The middle 750 mm of an aircraft's wing has a spar made of two carbon strips, and something must hold them apart and carry the shear between them. Datum: y from the centreline, z from the wing's flat underside.

- Strips: 6 mm wide, level over the whole length. The lower one's top is at z 1.5, the upper one's underside at 23.75.
- Eight ribs, 3 mm thick, cross the spar, with outboard faces at y ±50, ±160, ±268 and ±375. Each is open from below up to z 12.7.
- A 1.8 mm sensor cable crosses at y −21, at half height.
- A compass, 12 mm square, sits on the front face at y −365, at half height.
- Shear: 61 N on each side at 4 g.
- Three are needed a year. The wing stands in full sun.

The strips take the bending; this piece takes 61 N of shear and keeps them 22.25 mm apart. Plywood, 3 mm thick and laser-cut, is enough and grows little in the sun.

The ribs are open from below, so the web is notched from above, to just past half its depth. They lock together like an egg crate and set their own spacing.

Between the ribs I cut fourteen slots, 30 × 12 mm with round ends, two in each bay. What remains beside a slot is 10.25 × 3 mm, which gives 61 / 30.75 = 2 MPa of mean shear. One slot of the middle bay is centred on y −21 and passes the cable; the web stays whole behind the compass. The glue along each strip carries 61 / 23.25 = 2.6 N per millimetre, under 1 MPa on a 3 mm edge.

The model, in FreeCAD:

```python
"""Centre web, drawn flat: x is the brief's y, y is the brief's z, and z runs aft from the web's front face."""

import FreeCAD as App
import Part
from FreeCAD import Vector

SIDES = (1, -1)  # right, left
PLY = 3
BOND = 0.1  # glue line
HALF_SPAN = 900
KINK = 375  # where the centre wing ends
WING_SKIN = 0.4
RIB_FIT = WING_SKIN + BOND  # what is glued inside keeps so far from the outside
WING_FLOOR = RIB_FIT  # top of the glue on the flat lower skin
CENTRE_RIBS = (50, 160, 268, KINK)  # outboard faces
CAP_T = 1
CAP_TOP_ROOT, CAP_TOP_TIP = 24.75, 11.8


def patch(x, y):
    """A rectangle between pairs of limits."""
    corners = [Vector(x[0], y[0]), Vector(x[1], y[0]), Vector(x[1], y[1]), Vector(x[0], y[1])]
    return Part.Face(Part.makePolygon(corners + corners[:1]))


def slot(x, y, length, height):
    """A slot along x, centred on a point, with its overall length."""
    r = height / 2
    s = length / 2 - r
    return Part.Face(Part.Wire([
        Part.LineSegment(Vector(x - s, y - r), Vector(x + s, y - r)).toShape(),
        Part.Arc(Vector(x + s, y - r), Vector(x + s + r, y), Vector(x + s, y + r)).toShape(),
        Part.LineSegment(Vector(x + s, y + r), Vector(x - s, y + r)).toShape(),
        Part.Arc(Vector(x - s, y + r), Vector(x - s - r, y), Vector(x - s, y - r)).toShape(),
    ]))


def between(a, b, t):
    return a + (b - a) * t


def plate(outline, thickness=PLY):
    return outline.extrude(Vector(0, 0, thickness))


WEB_Z = WING_FLOOR + CAP_T


def web_top(y):
    return between(CAP_TOP_ROOT, CAP_TOP_TIP, max(abs(y) - KINK, 0) / (HALF_SPAN - KINK)) - CAP_T


CENTRE_RIB_SPANS = sorted(tuple(sorted((side * y, side * (y - PLY)))) for y in CENTRE_RIBS for side in SIDES)
ends = (-KINK, KINK)
ribs = CENTRE_RIB_SPANS

outline = patch(ends, (WEB_Z, web_top(KINK)))
cuts = []
for a, b in ribs:
    cuts.append(patch((a - BOND, b + BOND), ((WEB_Z + web_top(max(abs(a), abs(b)))) / 2 - BOND, 30)))
for (_, a), (b, _) in zip(ribs, ribs[1:]):
    count = round((b - a) / 55)
    for k in range(count):
        y = between(a + 5, b - 5, (k + 0.5) / count)
        height = web_top(y) - WEB_Z - 10
        if height > 4:
            cuts.append(slot(y, (WEB_Z + web_top(y)) / 2, 30, round(height)))

result = plate(outline).cut([plate(c) for c in cuts])
Part.show(result)
```
